Please design the visible cover on the room side of a deadbolt, 200,000 a year. It hides a 54 mm hole in the door and may be at most 75 mm across. Heights are from the door's face, positions from the hole's centre.

- Beneath it lies a steel plate, 50 mm across, with its top at height 10.5. The plate has two 90 degree countersinks at (±11.75, -3), 9.6 mm at the top and 7 at the bottom.
- Two M5 countersunk screws with 9.2 mm heads go in there. Each pulls 1 kN, and the heads should sit neatly in your piece.
- A dish with a 62.1 mm rim nests inside.
- The thumbturn's 9 mm stem passes through at (0, -6.3) and runs in the plate, not in your piece. Its 14 mm base rests on your piece with 5 N and turns there.

Hands touch it daily, and it should match satin nickel fittings.

The steel plate carries the screws, so the cover only has to look right and pass their pull straight down. It is drawn from 0.5 mm stainless 304, brushed to a satin grain and flashed with nickel, which is thin enough to let the grain show.

The cup is 63.5 mm across and 11 mm high, so its top lies on the plate and its wall clears the dish's rim by 0.2 mm. The corner is rounded to 2 mm. The lip flares to 64.2 mm and ends 0.2 mm above the door, so the cover does not take the clamping load.

At each screw the sheet is pressed into a 90 degree dimple with a 9.2 mm mouth and a 5.5 mm hole. The dimple nests in the plate's countersink. The raised head sits in it with its rim flush and squeezes the sheet against solid steel, so 1 kN does not bend the cover.

The stem's hole is 9.8 mm, 0.4 mm clear all round, and the thumbturn's 14 mm base hides it. The holes are pierced after drawing, so they keep their shape and place.

The part in CadQuery (millimetres):

```python
"""Rose cover."""

from math import atan2, cos, radians, tan
import cadquery as cq

DROP = 6.3  # the thumbturn's stem lies this far below the hole's centre
SCREW_HEAD = 9.2
SCREW_HOLE = 5.5
SCREWS = [(side * 23.5 / 2, -3) for side in (-1, 1)]
TRIM_R, TRIM_T = 63.5 / 2, 0.5
ROSE_H = 11
ROSE_LIP = 32.1
ROSE_KNEE, ROSE_FOOT = 1.3, 0.2  # heights where the flared lip starts and ends
ROSE_FILLET = 2
STEM_D = 9
STEM_HOLE = STEM_D + 0.8


def revolved(points):
    """A half section turned about z."""
    return cq.Workplane("XZ").polyline(points).close().revolve(360, (0, 0, 0), (0, 1, 0))


def cup(r, top, knee, lip, top_fillet, knee_fillet):
    """A solid round cap with a flared lip."""
    return (
        revolved([(0, ROSE_FOOT), (0, top), (r, top), (r, knee), (lip, ROSE_FOOT)])
        .edges(">Z")
        .fillet(top_fillet)
        .edges(cq.selectors.NearestToPointSelector((0, 0, knee)))
        .fillet(knee_fillet)
    )


# the sheet
flare = atan2(ROSE_LIP - TRIM_R, ROSE_KNEE - ROSE_FOOT)
rose = cup(TRIM_R, ROSE_H, ROSE_KNEE, ROSE_LIP, ROSE_FILLET, ROSE_FILLET).cut(
    cup(
        TRIM_R - TRIM_T,
        ROSE_H - TRIM_T,
        ROSE_KNEE - TRIM_T * tan(flare / 2),
        ROSE_LIP - TRIM_T / cos(flare),
        ROSE_FILLET - TRIM_T,
        ROSE_FILLET + TRIM_T,
    )
)

# 90 degree countersinks pressed into the sheet
floor, lean = SCREW_HOLE / 2 + 0.1, TRIM_T * tan(radians(22.5))
knee = floor - SCREW_HEAD / 2
bottom = knee - TRIM_T - 0.1
dimple = revolved(
    [
        (0, -TRIM_T),
        (0, bottom),
        (floor + TRIM_T, bottom),
        (floor + TRIM_T, knee - lean),
        (SCREW_HEAD / 2 + lean, -TRIM_T),
    ]
)
recess = revolved(
    [(0, 0), (0, bottom + TRIM_T), (floor, bottom + TRIM_T), (floor, knee), (SCREW_HEAD / 2, 0)]
)
for x, y in SCREWS:
    rose = rose.union(dimple.translate((x, y, ROSE_H))).cut(recess.translate((x, y, ROSE_H)))

# screw and stem holes
rose = rose.cut(cq.Workplane("XY").pushPoints(SCREWS).circle(SCREW_HOLE / 2).extrude(ROSE_H + 1))
rose = rose.cut(cq.Workplane("XY").center(0, -DROP).circle(STEM_HOLE / 2).extrude(ROSE_H + 1))

result = rose
```
